- The thumb's grip on the latch of a plug-in power supply. It must also keep the latch from opening while a mains cord is fitted.
- Datum, mm: middle of the latch's steel tail where it enters this part; y rearward, z up, release toward +x.
- Tail: 6.4 wide, 0.8 thick, 10 long, with a 2.5 hole at y 5. It turns about an upright line at y −48.5, 4.1° to release. The catch, 42 behind that line, stands 3 out; at least 1.5 must stay out with a cord in.
- Cord connector: centred at x 3.2, 20–23 wide, top at z −3.2 or lower, from y −0.5 rearward.
- Case side: x −10.8.
- Thumb force up to 25 N; V-0 plastic; moulds without side slides.
- Quantity: 300,000 a year.

Moulding the tab over the steel tail saves a fixing, and the plastic that fills the tail's hole keeps it from pulling off. PC-ABS of V-0 grade suits a small visible part, and 1.6 mm of it stands on each side of the tail. The tail lies in the parting plane, so the mould opens up and down without slides.

The body is 9.6 mm wide and 4.8 mm high. Its underside at z −2.6 clears the tallest connector by 0.6 mm.

A leg 2.4 mm thick hangs 17 mm down on the case side of the connector. Its inner face at x −8.4 passes a 23 mm connector with 0.1 mm to spare. With a 20 mm one the gap is 1.6 mm. The leg's tip is 65 mm from the pivot and the catch 42 mm, so the catch draws in only about 1 mm and 2 mm stay out. The leg's rounded end leads the connector in.

CAD program (OpenSCAD, mm):

```openscad
// Thumb tab. Moulded over the latch's tail, which lies about z = 0. Its leg meets a fitted mains connector, so the cord comes out first.

$fn = 96;
eps = 0.01;

CORNER = 0.4; // radius of punched corners
INLET_AT = [-20, 15.8];
LEAF_T = 0.8;
// the tail in the thumb tab and its keying hole
TAIL_X = -23.2;
TAIL_W = 6.4;
TAIL_IN = 10;
TAIL_KEY = 2.5;
THUMB = [9.6, 13.5, 4.8];
THUMB_DROP = 0.2;
THUMB_RIDGE = [2.2, 3];
THUMB_SLOT = [4.8, 1.2, 0.4];
THUMB_SLOT_AT = [0.8, 8.2];
THUMB_SLOT_ANGLE = 20;
PLUG_ROOM = 23.2; // across the grip of an IEC 60320 C13 connector
// the tab's leg beside the connector
LEG_T = 2.4;
LEG_H = 17;
LEG_KNEE = 4.5;
LEG_SLOPE = 25;
LEG_LINK = 8.5;

w = THUMB[0];
length = THUMB[1];
h = THUMB[2];
ridge = THUMB_RIDGE[0];
top = h / 2 - THUMB_DROP;
bottom = -h / 2 - THUMB_DROP;
tip = length + THUMB_RIDGE[1];
leg_x = INLET_AT[0] - PLUG_ROOM / 2 - TAIL_X;

// Plans are counterclockwise square corners, [x, y, radius]; an inner corner has a negative radius.
leg_plan = [
    [leg_x - LEG_T, 0, 0],
    [leg_x, 0, 0],
    [leg_x, tip, 1], // leads the connector in
    [leg_x - LEG_T, tip, 1],
];
plan = [
    [-w / 2, 0, 0],
    [w / 2, 0, 0.8],
    [w / 2, length, 0.8],
    [ridge - w / 2, length, -0.8],
    [ridge - w / 2, tip, 0.8],
    [-w / 2, tip, 0.8],
];

function xy(p) = [p[0], p[1]];
function inward(a, b) = let (d = (b - a) / norm(b - a)) [-d[1], d[0]];

// The points of a plan, moved inwards by inset.
function outline(corners, inset) =
    let (n = len(corners), steps = $fn / 4)
    [
        for (i = [0 : n - 1])
            let (
                p = xy(corners[i]),
                r = corners[i][2],
                n1 = inward(xy(corners[(i + n - 1) % n]), p),
                n2 = inward(p, xy(corners[(i + 1) % n]))
            )
            each r == 0
                ? [p + inset * (n1 + n2)]
                : [
                    for (k = [0 : steps])
                        let (a = 90 * k / steps)
                        p + r * (n1 + n2) - (r - inset) * (cos(a) * n1 + sin(a) * n2)
                ]
    ];

// A solid through the plan at each level, [z, inset], from the lowest up.
module loft(corners, levels) {
    rings = [for (l = levels) [for (p = outline(corners, l[1])) [p[0], p[1], l[0]]]];
    n = len(rings[0]);
    m = len(rings);
    polyhedron(
        points = [for (ring = rings) each ring],
        faces = [
            [for (j = [0 : n - 1]) j],
            [for (j = [n - 1 : -1 : 0]) (m - 1) * n + j],
            for (i = [0 : m - 2], j = [0 : n - 1])
                let (k = (j + 1) % n)
                each [
                    [i * n + j, (i + 1) * n + j, (i + 1) * n + k],
                    [i * n + j, (i + 1) * n + k, i * n + k],
                ]
        ],
        convexity = 4
    );
}

module latch_in_tab() {
    right = TAIL_W / 2;
    translate([0, 0, -LEAF_T / 2])
        linear_extrude(LEAF_T)
            difference() {
                offset(r = CORNER) offset(delta = -CORNER)
                    polygon([
                        [-right, -0.5], [right, -0.5], [right, TAIL_IN - 1.5], [right - 0.8, TAIL_IN],
                        [0.8 - right, TAIL_IN], [-right, TAIL_IN - 1.5],
                    ]);
                translate([0, TAIL_IN / 2])
                    circle(d = TAIL_KEY);
            }
}

// The room over the leg's sloping back, left of the tab.
module above_leg() {
    run = THUMB[1] + THUMB_RIDGE[1] + 3 - LEG_KNEE;
    fall = run * tan(LEG_SLOPE);
    translate([-THUMB[0] * 3 / 2, 0, 0])
        rotate([90, 0, 90])
            linear_extrude(THUMB[0] + 2 * eps)
                polygon([
                    [LEG_KNEE, 0], [LEG_KNEE + run, -fall], [LEG_KNEE + run + fall, 0],
                    [LEG_KNEE + run + fall, eps], [LEG_KNEE, eps],
                ]);
}

module link() {
    r = 0.8;
    steps = $fn / 4;
    translate([0, LEG_LINK, 0])
        rotate([90, 0, 0])
            linear_extrude(LEG_LINK)
                polygon([
                    [leg_x - 1, 0],
                    [leg_x - 1, bottom - 1],
                    [leg_x - 0.1, bottom - 1],
                    for (k = [0 : steps])
                        let (a = 180 - 90 * k / steps)
                        [leg_x - 0.1 + r + r * cos(a), bottom - r + r * sin(a)],
                    [-w / 2 + eps, bottom],
                    [-w / 2 + eps, 0],
                ]);
}

module leg() {
    difference() {
        union() {
            loft(leg_plan, [[-LEG_H, LEG_H * tan(0.6)], [0, 0]]);
            link();
        }
        above_leg();
    }
}

module slot() {
    reach = (THUMB_SLOT[0] - THUMB_SLOT[1]) / 2;
    translate([THUMB_SLOT_AT[0], THUMB_SLOT_AT[1], top - THUMB_SLOT[2]])
        rotate(THUMB_SLOT_ANGLE)
            linear_extrude(THUMB_SLOT[2] + eps)
                hull()
                    for (x = [-reach, reach])
                        translate([x, 0])
                            circle(d = THUMB_SLOT[1]);
}

// The tab's body, drafted above z = 0 and rounded along its top edge.
module body() {
    draft = 1;
    r = 0.5;
    steps = $fn / 4;
    centre = (top - r) * tan(draft) + r / cos(draft);
    loft(plan, [
        [bottom, 0],
        [0, 0],
        for (k = [0 : steps])
            let (a = draft + (90 - draft) * k / steps)
            [top - r + r * sin(a), centre - r * cos(a)],
    ]);
}

module tab() {
    difference() {
        union() {
            body();
            leg();
        }
        slot();
        latch_in_tab();
    }
}

tab();
```
